This part joins a robot's forearm to the reducer that rolls its wrist. Zero is the forearm's end face, 280 mm across, with a 160 H7 pilot bore and sixteen M8 threads on a 262 mm circle. The reducer's fixed carrier seats 25 mm ahead: 180 mm across, with eight M12 threads on a 120 mm circle, their screws put in from the forearm side. Its turning case, 222 mm across, runs from 35 to 112 mm, where a turning flange 240 mm across begins. A 72 mm drive hub passes through the middle and needs a 90 × 8 mm shaft seal. Grease must get in from outside ahead of that seal, and a 6 mm gauge pin must find the rim at the zero position. Peak torque is 3,600 N m; 200 a year.

The collar is a stepped ring with a sleeve. A ductile iron casting comes close to that form, where a solid steel billet would lose most of its weight as chips. It is turned all over in two chuckings.

A 6 mm spigot enters the forearm's pilot, and a recess 180 mm across and 4 deep centres the carrier. The eight M12 screws are the tighter joint: 8 × 55 kN × 0.15 × 60 mm = 4.0 kN m, against 3.6.

The flange is 65 mm thick, which brings the M8 heads out to its front, where a driver reaches them. In front of it a sleeve, 226 mm inside and 244 outside, shields the turning case with 2 mm of air and stops 3 mm short of the wrist's flange.

The 90 mm bore takes the seal. An M10 × 1 grease way runs in from the rim between the screws, and a reamed 6 mm hole takes the gauge.

CAD program (CadQuery, mm):

```python
"""Roll collar: z runs forward along the forearm, whose end face, the brief's zero, lies at z = 1375."""

import cadquery as cq

SLIP = 0.02  # off the radius of every spigot and sliding seat
CLEAR = {8: 9, 12: 13.5}

COLLAR_D = 280
FOREARM_END = 1375
# bolt circles: radius, first angle, sweep, count
COLLAR_PILOT, COLLAR_BOLTS = 160, (262 / 2, 11.25, 360, 16)

ROLL_REDUCER_X = 1400
COLLAR_BACK, COLLAR_LEDGE, COLLAR_END, COLLAR_SLEEVE_D = FOREARM_END - 6, 1440, 1484, 244
ROLL_CARRIER_D = 180
ROLL_CARRIER_BOLTS = (120 / 2, 0, 360, 8)

# half section: radius, height, chamfer
ROLL_COLLAR = [
    (45, COLLAR_BACK, 0.8),
    (COLLAR_PILOT / 2 - SLIP, COLLAR_BACK, 1),
    (COLLAR_PILOT / 2 - SLIP, FOREARM_END, 0),
    (COLLAR_D / 2, FOREARM_END, 0.5),
    (COLLAR_D / 2, COLLAR_LEDGE, 1),
    (COLLAR_SLEEVE_D / 2, COLLAR_LEDGE, 0),
    (COLLAR_SLEEVE_D / 2, COLLAR_END, 1.5),
    (113, COLLAR_END, 0.8),
    (113, ROLL_REDUCER_X + 4, 0),
    (ROLL_CARRIER_D / 2, ROLL_REDUCER_X + 4, 0.8),
    (ROLL_CARRIER_D / 2, ROLL_REDUCER_X, 0),
    (45, ROLL_REDUCER_X, 0.8),
]


def radial_hole(diameter, depth, angle, height):
    """A cylinder that runs inward from the collar's rim."""
    return (
        cq.Workplane("YZ", origin=(COLLAR_D / 2, 0, height))
        .circle(diameter / 2)
        .extrude(-depth)
        .rotate((0, 0, 0), (0, 0, 1), angle)
    )


part = (
    cq.Workplane("XZ")
    .polyline([(radius, height) for radius, height, _ in ROLL_COLLAR])
    .close()
    .revolve(360, (0, 0), (0, 1))
)
for radius, height, size in ROLL_COLLAR:
    if size:
        part = (
            part.edges("%CIRCLE")
            .filter(lambda e: abs(e.radius() - radius) < 1e-3 and abs(e.Center().z - height) < 1e-3)
            .chamfer(size)
        )

collar_holes = (
    cq.Workplane("XY", origin=(0, 0, FOREARM_END))
    .polarArray(*COLLAR_BOLTS)
    .circle(CLEAR[8] / 2)
    .extrude(COLLAR_LEDGE - FOREARM_END)
)
carrier_holes = (
    cq.Workplane("XY", origin=(0, 0, COLLAR_BACK))
    .polarArray(*ROLL_CARRIER_BOLTS)
    .circle(CLEAR[12] / 2)
    .extrude(ROLL_REDUCER_X - COLLAR_BACK)
)

# A grease way, tapped M10 x 1 for a nipple or a plug.
collar_inlet = radial_hole(10, 12, 67.5, ROLL_REDUCER_X - 10).union(
    radial_hole(9, 97, 67.5, ROLL_REDUCER_X - 10)
)

# Reamed 6 H7. At the zero of a wrist axis a gauge with two pins enters one such hole on each side of the joint.
collar_master_hole = radial_hole(6, 12, 0, COLLAR_LEDGE - 15)

result = part.cut(collar_holes).cut(carrier_holes).cut(collar_inlet).cut(collar_master_hole)
```
